A lit acrylic tube, 100 mm outside and 94 inside, stands upright on a sheet-metal box on a robot and carries its sensor head. Please design what holds the tube's foot. It never has to come off again; the lamp is changed from above.

Take the box's top as datum. It has four M4 nuts underneath, on a 76 mm circle at 45 degrees to the robot's axes, and a 16 mm hole in the middle for the lamp's lead. The lamp holder stands inside the tube on a 54 x 12 base, with M3 screws at x ±22. The worst load is a push on the head just hard enough to tip the robot, 30 N m at the foot. It is in plain view, so it should be neat and dark. Yearly need: 40.

Since the tube stays for good, I bond it into a socket and avoid drilling acrylic where it bends most. The collar is turned from 6061, with the socket cut in one chucking so that the mast stands square, then anodised black.

The socket is 100.8 mm wide and 20 deep, which leaves 0.4 mm all round for adhesive. The 30 N m loads that bond with 30,000 / (π x 50² x 20) = 0.2 MPa. Outside it is 107 mm, a 3.1 mm wall.

The 4 mm floor has four 4.5 mm holes for the box's screws. They stand 53.7 mm apart, so each pulls about 30 / 0.0537 / 2 = 280 N, easy for an M4. Two M3 threads run through the floor for the lamp holder's screws. The lead comes up through a 12 mm bore.

The model, in CadQuery:

```python
"""Foot collar."""

import cadquery as cq

CLEAR = {3: 3.4, 4: 4.5}
COLLAR_D, SOCKET_D, SOCKET_DEPTH, COLLAR_FLOOR, COLLAR_PCD = 107, 100.8, 20, 4, 76
HOLDER_EARS = (-22, 22)
LAMP_WAY_D = 12


def turned(profile):
    """Revolves a profile of (radius, z) points about the z axis."""
    return cq.Workplane("XZ").polyline(profile).close().revolve(360, (0, 0, 0), (0, 1, 0))


FOOT_COLLAR_H = COLLAR_FLOOR + SOCKET_DEPTH
FOOT_COLLAR_PROFILE = [(LAMP_WAY_D / 2, 0), (COLLAR_D / 2, 0), (COLLAR_D / 2, FOOT_COLLAR_H - 1), (COLLAR_D / 2 - 1, FOOT_COLLAR_H), (SOCKET_D / 2 + 0.5, FOOT_COLLAR_H),
                       (SOCKET_D / 2, FOOT_COLLAR_H - 0.5), (SOCKET_D / 2, COLLAR_FLOOR), (LAMP_WAY_D / 2, COLLAR_FLOOR)]

collar = (
    turned(FOOT_COLLAR_PROFILE)
    .copyWorkplane(cq.Workplane("XY"))
    .polarArray(COLLAR_PCD / 2, 45, 360, 4)
    .circle(CLEAR[4] / 2)
    .cutBlind(COLLAR_FLOOR)
    .copyWorkplane(cq.Workplane("XY"))
    .pushPoints([(x, 0) for x in HOLDER_EARS])
    .circle(3 / 2)
    .cutBlind(COLLAR_FLOOR)
)

result = collar
```
